Two blue warning lamps sit beside the left post of the sensor frame. They need a carrier.

Take the post's axis as the datum, outward and forward as positive. The post is a 73 mm pipe. The front half of a steel pipe clamp sits on it, 16 mm thick. It reaches 46 mm forward and ends in a nose 64 mm wide. Your part is fixed under this half and comes off with it. When its screws are tightened, the clamp's halves can close by up to 2 mm.

The lamps stand upright with their bases level with the clamp's underside, at 29 and 117 mm outward, both 88 mm forward. Each weighs 0.35 kg and has an M8 thread in its base. A knock of 200 N downward on the outer lamp must not bend anything. We make 150 trucks a year.

The lamps' bases are level with the clamp's underside, so one flat plate under both is enough and nothing has to be bent. It is laser cut from 6.35 mm S235 and welded to the clamp's nose.

Its rear edge stops 2 mm in front of the pipe. If it touched, it would take up the clamp's closing travel and the clamp would not grip. The plate still laps the nose by 7.5 mm for the weld.

Two 9 mm holes take the lamps' M8 screws from below, with 15.5 mm of plate in front of them and 17.5 mm outside the outer one. The rear edge slopes forward toward the outer lamp, where the moment is smaller.

A 200 N knock on that lamp acts 42 mm in front of the clamp's nose and 117 mm outside its middle. That is 8.4 N·m of bending and 23.4 N·m of twist on a strip 64 × 6.35 mm, together about 54 MPa.

The part in CadQuery (millimetres):

```python
"""Spot bracket.

Drawn in the truck's coordinates: the post's axis is at x = -283, y = 60; outward is -x, forward is -y.
z = 0 is the plate's underside; clamp and lamps sit on its top.
"""

import cadquery as cq

T6 = 6.35
CLEAR = {3: 3.4, 4: 4.5, 5: 5.5, 6: 6.6, 8: 9, 10: 11, 12: 13.5, 16: 17.5, 20: 22}
POST_X = 283
POST_Y = 60
POST_D = 73.025
SPOTS = [(-400, -28), (-312, -28)]

front = POST_Y - POST_D / 2 - 2
bracket = (
    cq.Workplane("XY")
    .polyline([
        (SPOTS[0][0] - 22, -48),
        (-POST_X + 30, -48),
        (-POST_X + 30, front),
        (-POST_X - 45, front),
        (SPOTS[0][0] - 22, -8),
    ])
    .close()
    .extrude(T6)
    .edges("|Z")
    .edges("<X or <Y")
    .fillet(10)
    .faces(">Z")
    .workplane(origin=(0, 0, 0))
    .pushPoints(SPOTS)
    .hole(CLEAR[8])
)

result = bracket
```
